A hollow motor shaft drives the wave generator of a strain wave gear. Heights count from the gear ring's upper face, positive toward the output.
- Two bearings, 10 × 15 × 4, start at −11 and −26.7 mm. Their inner rings are 11.7 mm across and are pressed on.
- The magnet ring, bore 12 mm, lies from −21.4 to −13.4 mm and is bonded on from below.
- The wave generator sits from −7 mm up; a seal in its upper end begins at 3.5 mm.
- A brake hub and an encoder ring lie between −40.1 and −29.7 mm.
- These three have 10 mm bores with a flat 4.6 mm from the axis.
- A cable tube, 7 mm across, passes through, turns only with the joint's output and may stand 0.14 mm off centre.
- Peak torque 0.47 N m, thrust 70 N, 3,000 rpm.
- Each arm has two; 80 a year.

The tube inside and the 10 mm bearings outside leave little wall. A 7.6 mm bore gives the tube 0.3 mm all round, twice its error. The wall is then 1.2 mm, and 0.8 mm under the flats. Peak torque there gives about 470 / (2 × 55 × 0.785) = 5 MPa, so C45 needs no hardening.

I turn and drill it from bar and mill two flats, one for the wave generator and one for brake and encoder. Only the bearing journals are 10.004 mm, for a light press. The rest of the ends is 9.97 mm, so parts slide over it.

Shoulders of 11.4 mm back the inner rings without touching the outer ones, and the magnet ring still passes over the lower shoulder. It slides on an 11.97 mm seat until it meets a 14 mm collar. The shaft runs from −40.1 to 3.2 mm, just short of the seal.

CAD program (CadQuery, mm):

```python
"""Small roll shaft."""

import cadquery as cq

FIT = 0.03  # comes off the diameter of a pilot or a bonded shaft
LIGHT_PRESS = 0.004  # of a small bearing on its shaft, k5
FLAT = 0.4  # depth of the driving flat on every rotor shaft
WAVE = 0.9  # working height of the wave washer behind the second bearing of a rotor; it is 1.9 high when free
PILOT = 1.5  # height of the spigots that centre a brake on its motor, the encoder's reader in the brake, and a tube guide in the reader
GEAR_WIDTH = 6
MOTOR_STACK, MOTOR_BORE = 8, 12
BRAKE_LONG = 10
BRAKE_HUB = PILOT + 0.6  # a brake's hub begins so far below the brake's upper face (plate), where the shaft's flat ends
ENCODER_LONG = 4.5
BEARING_BORE, BEARING_WIDE = 10, 4  # 6700
ROLL_WALL, ROLL_ROOM, ROLL_RIM = 5, 2.4, 3.2
EASE = 0.3  # chamfer at the ends of the shaft

plate = -27.6
shaft_bore = 7.6


def shaft_flat(d, low, high):
    return (
        cq.Workplane("XY")
        .box(d, d, high - low, centered=(False, True, False))
        .translate((d / 2 - FLAT - FIT / 2, 0, low))
    )


upper_bearing = -GEAR_WIDTH - ROLL_WALL
stator_top = upper_bearing - ROLL_ROOM
stator = stator_top - MOTOR_STACK
lower_bearing = plate + WAVE
tail = plate - BRAKE_LONG - ENCODER_LONG

journal, rotor, bore = (BEARING_BORE + LIGHT_PRESS) / 2, (MOTOR_BORE - FIT) / 2, shaft_bore / 2
slip, shoulder = (BEARING_BORE - FIT) / 2, BEARING_BORE / 2 + 0.7
end, low, high = tail + PILOT + 0.5, lower_bearing + BEARING_WIDE, upper_bearing + BEARING_WIDE

# half section, as (radius, height)
profile = [
    (bore, end),
    (slip - EASE, end),
    (slip, end + EASE),
    (slip, plate),
    (journal, plate),
    (journal, low),
    (shoulder, low),
    (shoulder, stator),
    (rotor, stator),
    (rotor, stator_top),
    (rotor + 1, stator_top),
    (rotor + 1, upper_bearing - 0.8),
    (shoulder, upper_bearing - 0.8),
    (shoulder, upper_bearing),
    (journal, upper_bearing),
    (journal, high),
    (slip, high),
    (slip, ROLL_RIM - EASE),
    (slip - EASE, ROLL_RIM),
    (bore + EASE, ROLL_RIM),
    (bore, ROLL_RIM - EASE),
]

shaft = (
    cq.Workplane("XZ")
    .polyline(profile)
    .close()
    .revolve(360, (0, 0, 0), (0, 1, 0))
    .cut(shaft_flat(BEARING_BORE, end, plate - BRAKE_HUB))
    .cut(shaft_flat(BEARING_BORE, high, ROLL_RIM))
)

result = shaft
```
